A toy motor running at 5,500 rpm, with 2.1 mN m at stall, drives a PA6 crown gear of 25 teeth, module 0.5, and needs a pinion that gives 2.5 to 1; 20,000 a year. Its shaft is 2 mm thick and stands out 10 mm, with a fine knurl of 2.08 mm from 1 to 4.5 mm behind the tip. The crown's axis crosses the motor's at a right angle 6.74 mm beyond the tip, and its teeth, from 5.8 to 6.95 mm out from that axis, have their tips 2.1 mm and their roots 3.3 mm from the motor's axis.

The crown's teeth reach from 0.2 mm behind the shaft's tip to 0.94 mm beyond it, so the pinion must run on past the shaft. I make it a cap: a blind bore 5.4 mm deep and a floor of 1.1 mm, 6.5 mm in all. The floor also sets the depth when the pinion is pressed home, and puts nearly solid plastic under the loaded teeth.

Ratio 2.5 means ten teeth. So few would be undercut, so the profile is shifted outward by 0.4 module and the tips are stubbed. That gives a tip radius of 3.15 mm and a root of 2.0 mm, which clear the crown by 0.15 and 0.1 mm.

The bore of 1.99 mm leaves 0.09 mm for the knurl to bite, with 1 mm of wall under the tooth roots. The load is small: 2.1 mN m / 2.5 mm = 0.84 N.

Moulded acetal runs well on PA6. One gate in the middle of the closed end leaves no weld line.

The part in FreeCAD (millimetres):

```python
"""Motor pinion. A cap, pressed lightly over the fine knurl of the motor's shaft until its floor meets the tip.

Z runs along the shaft, away from the motor: the open end is on Z = 0 and the shaft's tip comes to Z = 5.4.
"""

import math
import FreeCAD as App
import Part
from FreeCAD import Vector

FINE_LEAD_IN = 0.15
MODULE, PRESSURE_ANGLE, BACKLASH, SHIFT = 0.5, 20, 0.08, 0.4
WHEEL_ADDENDUM, PINION_DEDENDUM, STUB_ADDENDUM = 1.2, 1.4, 0.9
PINION_TEETH = 10
PINION_L, PINION_FLOOR, PINION_BORE = 6.5, 1.1, 1.99
PINION_FROM_TIP = PINION_L - PINION_FLOOR


def polar(radius, angle):
    return Vector(radius * math.cos(math.radians(angle)), radius * math.sin(math.radians(angle)), 0)


def gear_outline(teeth, pinion):
    """Involute teeth, one centred on +X. Pinions are shifted outward and wheels as far inward; the smallest are stubbed."""
    shift, addendum, dedendum = (SHIFT, STUB_ADDENDUM if teeth <= PINION_TEETH else 1, PINION_DEDENDUM) if pinion else (-SHIFT, WHEEL_ADDENDUM, 1.25)
    angle, pitch = math.radians(PRESSURE_ANGLE), MODULE * teeth / 2
    base, tip, root = pitch * math.cos(angle), pitch + MODULE * (shift + addendum), pitch + MODULE * (shift - dedendum)
    thickness = MODULE * (math.pi / 2 + 2 * shift * math.tan(angle)) - BACKLASH / 2

    def flank(radius, middle, side):
        at = math.acos(min(1, base / radius))
        return polar(radius, middle + side * math.degrees(thickness / (2 * pitch) + math.tan(angle) - angle - math.tan(at) + at))

    foot, step = root + 0.3 * MODULE, 360 / teeth
    start = max(base, foot)
    edges = []
    for k in range(teeth):
        if start > foot:
            edges.append(Part.LineSegment(flank(foot, k * step, -1), flank(start, k * step, -1)).toShape())
        edges.append(Part.Arc(*[flank(radius, k * step, -1) for radius in (start, (start + tip) / 2, tip)]).toShape())
        edges.append(Part.LineSegment(flank(tip, k * step, -1), flank(tip, k * step, 1)).toShape())
        edges.append(Part.Arc(*[flank(radius, k * step, 1) for radius in (tip, (start + tip) / 2, start)]).toShape())
        if start > foot:
            edges.append(Part.LineSegment(flank(start, k * step, 1), flank(foot, k * step, 1)).toShape())
        edges.append(Part.Arc(flank(foot, k * step, 1), polar(root, (k + 0.5) * step), flank(foot, (k + 1) * step, -1)).toShape())
    return Part.Face(Part.Wire(edges))


teeth = gear_outline(PINION_TEETH, True)
pinion = teeth.extrude(Vector(0, 0, PINION_L))
pinion = pinion.cut(Part.makeCylinder(PINION_BORE / 2, PINION_FROM_TIP))
# the mouth of the bore is the only full circle on Z = 0
mouth = [e for e in pinion.Edges if len(e.Vertexes) == 1 and abs(e.CenterOfMass.z) < 0.001]
pinion = pinion.makeChamfer(FINE_LEAD_IN, mouth)

result = pinion
Part.show(result)
```
